An inductive switch has to see one chosen position of a gripper jaw, using a target that an M2 screw shifts along a pocket in the jaw; 1,800 targets are needed a year. Heights are from the screw's axis: the pocket is 8 mm wide and 13.5 mm long with its bottom at −1.7 mm, its outer end wall rises to +2.5 mm, the housing passes over at +5.1 mm and the switch looks down from +5.6 mm. With the jaw closed the switch's axis is only 0.75 mm inside that end wall, where a return spring round the screw also needs room, and the jaw then travels 6 mm outward.

Steel gives an inductive switch its full range, so I mill the target from free-cutting steel bar and blacken it. It must not turn with its screw: its foot, 6 mm wide, meets the pocket's bottom first.

The threaded body is only 2 mm long, which leaves the pocket's length for adjustment and for the spring. It therefore cannot stand under the switch itself. A 0.8 mm thick arm starts at +2.7 mm, passes 0.2 mm over the end wall and carries a flag 2.5 mm long.

The flag rises to +4.9 mm: 0.2 mm below the housing and 0.7 mm from the switch. The rest of the arm lies 1.4 mm lower, so that the switch responds to the flag. The body's foot is 0.1 mm clear of the pocket's bottom.

CAD program (OpenSCAD, mm):

```openscad
// Switch cam. A nut that cannot turn in its pocket, with a flag that the inductive switch sees.

$fn = 96;
eps = 0.01;

LEAD_IN = 0.3;  // the thread's mouth is chamfered by half of this
LIP_H = 6.5;
SLOT_H = 10;
SLOT_FLOOR = LIP_H + SLOT_H;
FLOOR_RELIEF = 0.6;  // depth of the grease channel in the housing, in which the flag runs
CAM_POCKET_Z = 10.3;
CAM_RELIEF = 2;  // the flag passes over the end wall, which stays out of the switch's range
CAM_AXIS_Z = 12;
CAM_SCREW = [2, 16];
CAM_W = 6;
CAM_L = 2;
CAM_PLAY = 0.1;
CAM_CLEAR = 0.2;
CAM_ARM_T = 0.8;
FLAG_X = 3.7;
FLAG_L = 2.5;
CAM_LOW = CAM_POCKET_Z + CAM_PLAY - CAM_AXIS_Z;  // heights about its screw
CAM_ARM = SLOT_FLOOR - CAM_RELIEF + CAM_CLEAR - CAM_AXIS_Z;
CAM_HIGH = SLOT_FLOOR + FLOOR_RELIEF - CAM_CLEAR - CAM_AXIS_Z;

// What a through hole takes away, along +z from its chamfered mouth.
module bored(d, depth, mouth) {
    rotate_extrude()
        polygon([
            [0, -eps],
            [d / 2 + mouth + eps, -eps],
            [d / 2, mouth],
            [d / 2, depth + eps],
            [0, depth + eps]
        ]);
}

module cam() {
    tip = FLAG_X + FLAG_L;
    back = CAM_ARM + CAM_ARM_T;
    difference() {
        rotate([90, 0, 0])
            linear_extrude(height = CAM_W, center = true)
                polygon([
                    [0, CAM_LOW],
                    [CAM_L, CAM_LOW],
                    [CAM_L, CAM_ARM],
                    [tip, CAM_ARM],
                    [tip, CAM_HIGH],
                    [FLAG_X, CAM_HIGH],
                    [FLAG_X, back],
                    [0, back]
                ]);
        translate([CAM_L, 0, 0])
            rotate([0, -90, 0])
                bored(CAM_SCREW[0], CAM_L, LEAD_IN / 2);
    }
}

cam();
```
